- Needed: the insulating floor between two layers of live strips inside a 250 V relay socket. 500,000 a year; V-0.
- Datum: socket middle, z up from the mounting face.
- It rests on walls ending at z 12, inside a body 48.4 x 26.9 there.
- Upper strips lie at z 13.2.
- Eight M3 nuts, 5.5 square, undersides at z 19.5, at x ±20.2, y ±3.45, ±10.35. Each sits in a square pocket of the body, 5.8 wide at z 13.2 and 5.7 at the nut's underside. Screw tips reach z 16.2.
- Eight contacts, undersides at z 19.6, at x −5 and 1.3, y ±2.2, ±6.6; each is pushed down with 5.7 N.
- Lower strips and their walls rise through x −15 to −7.4, y ±8.6. Two more strips, 2 wide, rise at x 6.1 to 11.5, y ±6.6.
- The body's spine, a wall 1 thick, comes down through the plate on y 0, from x −19.9 to −7.7.
- The body's cell walls end at z 17.2.
- Two shafts in the body, 2.2 wide, at (7.5, 12.7) and (−7.5, −12.7), must be shut up to z 22.7.
- Snap arms 5.8 wide pass at (11.2, −12.6) and (−11.2, 12.6).

A flat plate, 48 x 26.5 x 1.2 mm, parts the two layers. Everything else stands on its upper face, so the mould parts at the flat underside and needs no side cores. PA6-GF30 V0 meets the flame rating and keeps the tall seats stiff.

Eight seats, 5.5 mm square, rise to the nuts' undersides. Each has a blind 3.4 mm bore, so the screw tip has room and the floor beneath stays closed. A post under each contact takes the 5.7 N push.

Strips that rise through the plate would otherwise have a short way to their neighbours. Collars with 0.9 mm walls surround the two separate ones, and ribs flank the large opening. They end at z 17.1, just under the body's cell walls. Two fingers fill the shafts up to z 22.7. Seats, posts, ribs and fingers have chamfered tops, to lead them in between the strips and walls.

CAD program (FreeCAD, mm):

```python
"""Inner plate."""

from math import radians, tan

import FreeCAD as App
import Part
from FreeCAD import Vector

DRAFT = 0.5
PITCH = 6.9
BAYS = [PITCH * (k - 1.5) for k in range(4)]
UPPER_X, UPPER_PAD = 20.2, 22.4
ANCHOR_X = 7.5
ANCHOR_EYE = 2.6
ANCHOR_Z = 22.7
ROWS = [-9.1 + offset for offset in (0, 4.1, 10.4, 16.75)]
COLUMNS = [4.4 * (k - 1.5) for k in range(4)]
BLADES = [COLUMNS, COLUMNS, COLUMNS, COLUMNS[::3]]
WALL, RIB, PLAY, FIT, LEAD = 1.2, 0.9, 0.1, 0.2, 0.2
ROOM_Y = 13.55
ROOM_STEP = 24.3
PLATE_Z = 12
PLATE_TOP = PLATE_Z + WALL
CELL_U = (-1.55, 3.9)
CELL_Z = (17.2, 28.6)
GUARD_Z = CELL_Z[0] - PLAY
POST_U, POST_W = (-0.4, 1.1), 1.4
SEAT = 5.5
SEAT_BORE = 3.4
LANE = 3  # where the upper strips cross the rising lower ones, strips and walls take turns at this pitch
CROSS_X = (-14.8, -7.6)
SPINE_X = -20
SPINE_W = 1.25
ARM_X = 11.2
ARM_W = 5.8
ARM_Y = (-13.3, -11.95)
STRIP = 0.5
LEAF_W = 2
LEAF_H = 8.4
CROWN_Z = CELL_Z[1] - PLAY - STRIP / 2
HEEL_Z = CROWN_Z - LEAF_H
NUT_H = 2.4


def span(middle, size):
    return middle - size / 2, middle + size / 2


def both_sides(offset):
    return offset, -offset


def lean(height):
    return height * tan(radians(DRAFT))


def block(x, y, z, ends=1, across=(0,), lead=0):
    """Drafted blocks over the spans x and y, at each offset across; ends=2 repeats them, turned, at the other end.

    They run from height z[0] up or down to z[1], narrowing by the draft; lead chamfers that end.
    """
    a, b, height = abs(x[1] - x[0]) / 2, abs(y[1] - y[0]) / 2, abs(z[1] - z[0])
    inset = lean(height)
    # The wedge narrows along its y axis, which is then turned up or down
    prism = Part.makeWedge(-a, 0, -b, -b + inset, -a + inset, a, height, b, b - inset, a - inset)
    if lead:
        prism = prism.makeChamfer(lead, [e for e in prism.Edges if e.CenterOfMass.y > height - 1e-5])
    turn = App.Rotation(Vector(1, 0, 0), 90 if z[1] > z[0] else -90)
    blocks = []
    for end in (1, -1)[:ends]:
        for offset in across:
            place = Vector(end * sum(x) / 2, end * (sum(y) / 2 + offset), z[0])
            blocks.append(prism.transformed(App.Placement(place, turn).toMatrix()))
    return blocks


def stem_side(row):
    return 1 if row else -1


def cell(row, reach=CELL_U):
    return sorted(ROWS[row] + stem_side(row) * u for u in reach)


def supports(rows, floor):
    """A post under each contact takes the push of the relay."""
    posts = []
    for row in rows:
        posts += block(cell(row, POST_U), span(0, POST_W), (floor, HEEL_Z - STRIP / 2), across=BLADES[row], lead=LEAD)
    return posts


x, y = ROOM_STEP - lean(PLATE_Z) - FIT, ROOM_Y - lean(PLATE_Z) - FIT
crossing, coil_pass = (CROSS_X[0] - FIT, CROSS_X[1] + FIT), LEAF_W + 2 * FIT
slab = block(span(0, 2 * x), span(0, 2 * y), (PLATE_Z, PLATE_TOP))[0]

# At both ends, a seat under each nut: it shuts the body's pocket, and has a blind bore for the screw
seat_top = UPPER_PAD - STRIP - NUT_H
parts = block(span(UPPER_X, SEAT), span(0, SEAT), (PLATE_TOP, seat_top), ends=2, across=BAYS, lead=2 * LEAD)
seat_h = seat_top - PLATE_TOP
bores = [
    Part.makeCone(SEAT_BORE / 2 - lean(seat_h), SEAT_BORE / 2, seat_h, Vector(bore_x, bore_y, PLATE_TOP))
    for bore_x in both_sides(UPPER_X)
    for bore_y in BAYS
]

parts += supports((1, 2), PLATE_TOP)

# Ribs along the large opening and on from its end, collars round the two separate strips, and fingers that shut the body's shafts
parts += block(CROSS_X, span(0, RIB), (PLATE_TOP, GUARD_Z), across=both_sides(3 * LANE), lead=LEAD)
parts += block((crossing[1], cell(1)[1] + RIB), span(0, RIB), (PLATE_TOP, GUARD_Z), across=BLADES[3], lead=LEAD)
parts += block((cell(3)[0] - RIB, cell(3)[1] + RIB), span(0, coil_pass + 2 * RIB), (PLATE_TOP, GUARD_Z), across=BLADES[3], lead=LEAD)
parts += block(span(ANCHOR_X, ANCHOR_EYE - 2 * FIT), (y - WALL, y - lean(WALL)), (PLATE_TOP, ANCHOR_Z), ends=2, lead=LEAD)

# Openings for the lower strips, their walls and the posts under their contacts, the body's spine, and the snap arms
down = (GUARD_Z, PLATE_Z)
openings = block(crossing, span(0, 6 * LANE - RIB + 2 * PLAY), down)
openings += block((SPINE_X, CROSS_X[1]), span(0, SPINE_W), down)
openings += block(cell(3), span(0, coil_pass), down, across=BLADES[3])
openings += block(span(ARM_X, ARM_W + 2 * FIT), (ARM_Y[1] + PLAY - ARM_W, ARM_Y[1] + PLAY), down, ends=2)

# The two corners where the spine's slot meets the crossing are rounded, by a radius that grows with the draft
openings.append(Part.makeBox(FIT, SPINE_W, WALL, Vector(crossing[0], -SPINE_W / 2, PLATE_Z)))
corner = Part.makeCone(lean(GUARD_Z - PLATE_Z), lean(GUARD_Z - PLATE_TOP), WALL, Vector(0, 0, 0), Vector(0, 0, 1), 90)
corners = [
    corner.transformed(
        App.Placement(Vector(crossing[0], corner_y, PLATE_Z), App.Rotation(Vector(0, 0, 1), angle)).toMatrix()
    )
    for corner_y, angle in ((SPINE_W / 2, -90), (-SPINE_W / 2, 0))
]

plate = slab.multiFuse(parts).removeSplitter()
plate = plate.cut(bores + openings)
plate = plate.multiFuse(corners).removeSplitter()

result = plate
Part.show(result)
```
